One a year, for the differential under a rover's floor. It encloses the gears, keeps sand out and holds two end plates.

- Datum: the shafts' axis; y to the rear, z up, x across.
- Floor frame: underside at z = 44, with M4 clearance holes at x = 0, y = -22 and 22.
- End plates: inner faces at x = -22 and 22, upper edges at z = 40, M3 clearance holes at y = -29 and 29, z = -51 and 33. Each carries a shaft bearing that pulls down with 240 N.
- Gears inside: 52.5 mm across on the datum axis, and two of 30 mm at y = -13.5 and 13.5, z = -35.8.
- A brace meets the rear face at y = 34, with M3 clearance holes at z = -45 and 37 whose screws enter the case by 6 mm, and takes the pitching moment of about 24 N m.

The case is a ring round the gears, 68 mm long, 100 high and 44 deep, open at both ends for the plates. I mill it from one 6061 block in two set-ups on a five-axis mill, the first of which cuts both ends, so the end faces and their threads stay in register; a folded box would have thin threads.

The main opening leaves 3.5 mm walls at the sides and bottom. Its corners have a radius of 16 mm, which follows the small gears' 15 mm tip radius and allows a stout cutter. The metal left in those corners takes the lower plate screws.

The top is about 14 mm thick at y = 22, enough for M4 threads 11 mm deep; the two share the plates' 480 N. Between them a second pocket leaves 4.5 mm under the floor and saves weight. The brace's lower thread has about 6 mm of wall and breaks through into the gears' space. Its screw closes the hole and ends about 1.4 mm from the small gear, so no longer screw may go in. The upper thread is in the solid top.

CAD program (OpenSCAD, mm):

```openscad
// Differential case. The origin is on the shafts' axis, midway between the end plates; here x runs to the rear, y up and z across (the brief's y, z and x).

$fn = 96;
eps = 0.01;

PIVOT_Z = 408;
DIFF_HALF = 22;
DIFF_SCREWS = [for (y = [-29, 29], z = [-51, 33]) [y, z]];
DIFF_MOUNT_Y = 22;
KEEL_SCREW_Z = [-45, 37];
BODY_Z = [452, 672];

// A box between the limits x, y and z, with its upright edges rounded.
module block(x, y, z, radius) {
    translate([x[0], y[0], z[0]])
        linear_extrude(z[1] - z[0])
            offset(r = radius) offset(delta = -radius)
                square([x[1] - x[0], y[1] - y[0]]);
}

// A round hole that starts at z = 0 and goes down.
module drill(d, depth) {
    translate([0, 0, -depth])
        cylinder(d = d, h = depth + eps);
}

UNDER_FLOOR = BODY_Z[0] - PIVOT_Z;
DIFF_PLAN = [[-34, -56], [34, -56], [34, UNDER_FLOOR], [-34, UNDER_FLOOR]];

module case() {
    through = [-DIFF_HALF - eps, DIFF_HALF + eps];

    difference() {
        linear_extrude(2 * DIFF_HALF, center = true)
            polygon(DIFF_PLAN);

        block([-30.5, 30.5], [-52.5, 32], through, 16);
        block([-16, 16], [20, UNDER_FLOOR - 4.5], through, 8.5);

        for (side = [0, 1], p = DIFF_SCREWS)
            mirror([0, 0, side])
                translate([p[0], p[1], DIFF_HALF])
                    drill(3, 9);

        for (x = [-DIFF_MOUNT_Y, DIFF_MOUNT_Y])
            translate([x, UNDER_FLOOR, 0])
                rotate([-90, 0, 0])
                    drill(4, 11);

        for (y = KEEL_SCREW_Z)
            translate([DIFF_PLAN[1][0], y, 0])
                rotate([0, 90, 0])
                    drill(3, 8.5);
    }
}

case();
```
